A small walking robot has an open tray of 2 mm sheet with a motor plate inside each side wall, and this part ties the two plates together across the tray floor so that the tray does not wring. Measured from the tray's centre, the plates' inner faces lie at x = ±173 mm; a 12 mm thick block, 36.8 mm wide along y and 26.8 mm high, lies flat against each, centred 15 mm above the floor, with M4 threads in its front and rear sides at x = ±167, 8 mm above and below its centre, and the floor has 4.1 mm holes at x = ±50 and ±150, y = ±10. Each plate tilts with up to 11 N m and twists about the x axis with up to 3.2 N m, not in step with the other; there are 42 mm free above the floor, the place is dry, and one is needed a year.

The part sees bending from the tilting plates and torsion from drives that pull against each other, so I want a closed section. A 40 x 30 x 1.5 mm tube in 6063-T6 is stock: it is sawn to length and drilled in a jig. Slit open, the same section would have about 1/350 of the torsional stiffness.

Bending is 11,000 / 1,950 = 6 MPa, and 3.2 N m twists the tube by less than 0.1°, so the thin wall is enough. The 30 mm height puts the axis at the blocks' centres and leaves 12 mm free above.

The length is 345 mm, which leaves 0.5 mm at each plate; the blocks seat on the plates and the saw cut does not. Eight 4.1 mm holes go through the lower wall only, for blind rivets to the floor. At each end, 4.5 mm holes through both side walls take the M4 screws into the block.

CAD program (FreeCAD, mm):

```python
"""Stiffener. A closed tube from one motor plate to the other, which keeps the open tray from wringing."""

import FreeCAD as App
import Part
from FreeCAD import Vector

HOLE_M4 = 4.5
TRAY_W = 360
SHEET = 2
WALL = TRAY_W / 2
TUBE_W, TUBE_H, TUBE_T, TUBE_GAP = 40, 30, 1.5, 0.5  # the stiffener under the motors
RIVET_HOLE = 4.1
RIVETS = [(x, y) for x in (-150, -50, 50, 150) for y in (-10, 10)]
END_T = 12
END_SCREW = 8
PLATE_T = 5
MOTOR_X = WALL - SHEET - PLATE_T  # the gear motor's face
TUBE_L = 2 * (MOTOR_X - TUBE_GAP)
END_SCREWS = [(x * (MOTOR_X - END_T / 2), y, z * END_SCREW) for x in (-1, 1) for y in (-1, 1) for z in (-1, 1)]  # x, side, z from the tube's axis

tube = Part.makeBox(TUBE_L, TUBE_W, TUBE_H, Vector(-TUBE_L / 2, -TUBE_W / 2, -TUBE_H / 2))
bore = Part.makeBox(
    TUBE_L + 2,
    TUBE_W - 2 * TUBE_T,
    TUBE_H - 2 * TUBE_T,
    Vector(-TUBE_L / 2 - 1, -TUBE_W / 2 + TUBE_T, -TUBE_H / 2 + TUBE_T),
)
tube = tube.cut(bore)

holes = [Part.makeCylinder(RIVET_HOLE / 2, TUBE_H, Vector(x, y, -TUBE_H)) for x, y in RIVETS]
holes += [
    Part.makeCylinder(HOLE_M4 / 2, 2 * TUBE_W, Vector(x, -TUBE_W, z), Vector(0, 1, 0))
    for x, side, z in END_SCREWS
    if side > 0
]
tube = tube.cut(holes)

result = tube
Part.show(result)
```
